- Needed: 300,000 a year, one in each grounded mains outlet, to hold the plug's earth pin.
- Datum: centre of the contact's underside, z toward the plug. The outlet's face is at z = 23.8; the plug seats on a panel sunk 0.3 mm into it, at z = 23.5.
- Pin: round, 4.75 mm, on the z axis, 19.1 to 21.5 mm long.
- Earth bar: flat under the contact, running along x, 5 mm wide, with a 1.7 mm hole on the axis. A joint there may stand 1 mm above the contact's base.
- Pocket: 10.8 mm along x, 6 mm along y, up to z = 19.3. Above z = 17.6, stops for the leaves' tips narrow it to 10 mm along x.
- Grip on the pin: at least 4 N to withdraw, at a friction of 0.2.
- Current: none in normal use, only a fault's.
- Dry air up to 50 °C, for years of occasional plugging.

Since no current flows in normal use, spring quality outranks conductivity. I choose phosphor bronze, pre-tinned, 0.8 mm thick, formed in a progressive die.

Two leaves, 5 mm wide, rise from a flat base that lies directly on the bar; a 1.7 mm hole on the axis takes a rivet. The longest pin stops at z = 23.5 - 21.5 = 2.0, and the rivet's head at 0.8 + 1 = 1.8, so only 0.2 mm remains.

The throat is 3.1 mm after bending. The pin spreads each leaf by 0.8 mm, for an estimated 11 N, still to be tested. Withdrawal then takes 2 x 11 x 0.2 = 4.4 N at the lowest friction. Nominal stress at the root is 11 x 14.9 / (5 x 0.8² / 6) = 307 MPa.

The lands are tilted 4° so that they lie flat on the pin once spread, and the flared tips centre it.

The model, in OpenSCAD:

```openscad
// Ground clip.

$fn = 96;

CLIP_T = 0.8;
LAND_DEPTH = 7;
LAND_L = 3;
LAND_TILT = 4;
FLARE_L = 2.6;
FLARE_ANGLE = 35;

// Ground clip: 11 N a leaf at 310 MPa
width = 5;
depth = 23.8;
radius = 1.6;
throat = 3;
lean = 14;

RIVET_HOLE_D = 1.7;
eps = 0.01;

top_x = (throat + CLIP_T) / 2;
top_z = depth - LAND_DEPTH;
knee_x = top_x + LAND_L * sin(LAND_TILT);
knee_z = top_z - LAND_L * cos(LAND_TILT);

// Corners of one leaf's middle line: root, both ends of the contact land, tip of the flare.
leaf = [
    [knee_x + (knee_z - CLIP_T / 2) * tan(lean), CLIP_T / 2],
    [knee_x, knee_z],
    [top_x, top_z],
    [top_x + FLARE_L * sin(FLARE_ANGLE), top_z + FLARE_L * cos(FLARE_ANGLE)]
];

function heading(a, b) = atan2(b[1] - a[1], b[0] - a[0]);
function left(h) = [-sin(h), cos(h)];

// Arc of radius r that rounds corner b of a line, shifted d to the left.
function corner_arc(a, b, c, r, d) =
    let (
        u = (b - a) / norm(b - a),
        v = (c - b) / norm(c - b),
        h = heading(a, b),
        turn = atan2(cross(u, v), u * v),
        s = sign(turn),
        centre = b - u * r * tan(abs(turn) / 2) + s * r * left(h),
        steps = ceil($fn * abs(turn) / 360)
    )
    [for (i = [0 : steps]) centre + (d - s * r) * left(h + turn * i / steps)];

// Line through the points with rounded corners, shifted d to the left.
function rounded_line(points, r, d) =
    let (n = len(points))
    [
        points[0] + d * left(heading(points[0], points[1])),
        for (i = [1 : n - 2])
            each corner_arc(points[i - 1], points[i], points[i + 1], r, d),
        points[n - 1] + d * left(heading(points[n - 2], points[n - 1]))
    ];

// Two spring leaves on a base at z = 0.
module clip_leaves() {
    middle_line = concat([for (i = [3 : -1 : 0]) [-leaf[i][0], leaf[i][1]]], leaf);
    inner = rounded_line(middle_line, radius + CLIP_T / 2, CLIP_T / 2);
    outer = rounded_line(middle_line, radius + CLIP_T / 2, -CLIP_T / 2);

    rotate([90, 0, 0])
        linear_extrude(width, center = true)
            polygon(concat(inner, [for (i = [len(outer) - 1 : -1 : 0]) outer[i]]));
}

module rivet_hole() {
    translate([0, 0, -eps])
        cylinder(d = RIVET_HOLE_D, h = CLIP_T + 2 * eps);
}

difference() {
    clip_leaves();
    rivet_hole();
}
```
